A toy's solar drive slows its motor through a chain of identical two-step gears, each turning freely on a fixed steel pin. Design that gear. Positions are measured along the pin from the gear's input end.

- Pin: 1.2 mm diameter.
- Teeth: module 0.5, 20°.
- The first gear is driven by a 9-tooth motor pinion, profile shift +0.3, at 8.75 mm centre distance. Its teeth span −1.1 to 1.9 mm.
- The last gear drives a 32-tooth wheel, shift −0.3, at 10.25 mm. Its teeth span 2.8 to 4.8 mm.
- In between, each gear drives the next at 8.75 mm centre distance, offset 2.8 mm along the pins.
- Two of the gears share a pin, 5.6 mm from one input end to the next.
- Speed up to 3,500 rpm; output torque up to 3.5 mN m at stall.
- Losses must be very low. Dry indoor and garden use, light grease.
- 400,000 a year.

The centre distances settle the teeth: 2 × 8.75 / 0.5 − 9 = 26 on the wheel and 2 × 10.25 / 0.5 − 32 = 9 on the pinion. The shifts mirror the neighbours', −0.3 and +0.3.

I mould it in acetal, which runs on steel with little friction. The bore is 1.3 mm, so it has 0.1 mm of play on the pin.

The wheel is 1.5 mm wide. The pinion's teeth run from 1.5 to 4.5 mm and cover the next wheel's full width, and 1.7 mm of the last wheel. There the stall load is 3.5 / 2.25 = 1.6 N, or about 6 MPa at the tooth root.

A plain 1 mm hub of 3 mm diameter brings the length to 5.5 mm. It keeps the pinion's teeth 1.1 mm from the next gear on the same pin. The wheel's teeth are thinned more than the pinion's, so that the small pinion keeps broad tips. The gate sits on the wheel's face, away from the flanks.

The model, in CadQuery:

```python
"""Compound gear."""

from math import acos, cos, degrees, pi, radians, sin, tan
import cadquery as cq

AXLE_RUN = 0.1
LEAD_IN = 0.2
MODULE, SHIFT, DEDENDUM, PINION_THINNING, WHEEL_THINNING = 0.5, 0.3, 1.3, 0.05, 0.2  # the last four in modules
WHEEL_TEETH = 26
PINION_TEETH = 9
AXLE_POST_D, WHEEL_FACE, PINION_FACE, GEAR_HUB_L = 3, 1.5, 3, 1
GEAR_L = WHEEL_FACE + PINION_FACE + GEAR_HUB_L  # the plain hub keeps a pinion's teeth 1.1 from the next wheel but one
AXLE_D = 1.2


def polar(length, angle):
    return (length * cos(radians(angle)), length * sin(radians(angle)))


def gear_outline(module, teeth, shift, dedendum=1.25, thinning=0.1):
    """Involute teeth of 20 degrees with round roots, thinned for backlash; one tooth points along +X."""
    pitch, pressure = module * teeth / 2, radians(20)
    base, tip, root = pitch * cos(pressure), pitch + module * (1 + shift), pitch - module * (dedendum - shift)
    foot = root + 0.2 * module
    flank = (base + tip) / 2

    def half_angle(r):
        roll = acos(min(base / r, 1))
        return degrees((pi / 2 + 2 * shift * tan(pressure) - thinning) / teeth + tan(pressure) - pressure - tan(roll) + roll)

    step = 360 / teeth
    outline = cq.Workplane("XY").moveTo(*polar(foot, -half_angle(base)))
    for middle in (k * step for k in range(teeth)):
        outline = (
            outline
            .lineTo(*polar(base, middle - half_angle(base)))
            .threePointArc(polar(flank, middle - half_angle(flank)), polar(tip, middle - half_angle(tip)))
            .threePointArc(polar(tip, middle), polar(tip, middle + half_angle(tip)))
            .threePointArc(polar(flank, middle + half_angle(flank)), polar(base, middle + half_angle(base)))
            .lineTo(*polar(foot, middle + half_angle(base)))
            .threePointArc(polar(root, middle + step / 2), polar(foot, middle + step - half_angle(base)))
        )
    return outline.close()


def pinion_outline():
    return gear_outline(MODULE, PINION_TEETH, SHIFT, DEDENDUM, PINION_THINNING)


def wheel_outline(teeth):
    """The wheels take most of the backlash, so that the pinions' tips stay broad."""
    return gear_outline(MODULE, teeth, -SHIFT, DEDENDUM, WHEEL_THINNING)


wheel = wheel_outline(WHEEL_TEETH).extrude(WHEEL_FACE)
pinion = pinion_outline().extrude(PINION_FACE).translate((0, 0, WHEEL_FACE))
post = cq.Workplane("XY").circle(AXLE_POST_D / 2).extrude(GEAR_L)
bore_d = AXLE_D + AXLE_RUN

result = (
    wheel.union(pinion).union(post)
    .faces(">Z").workplane(origin=(0, 0, GEAR_L))
    .cskHole(bore_d, bore_d + 2 * LEAD_IN, 90)
)
```
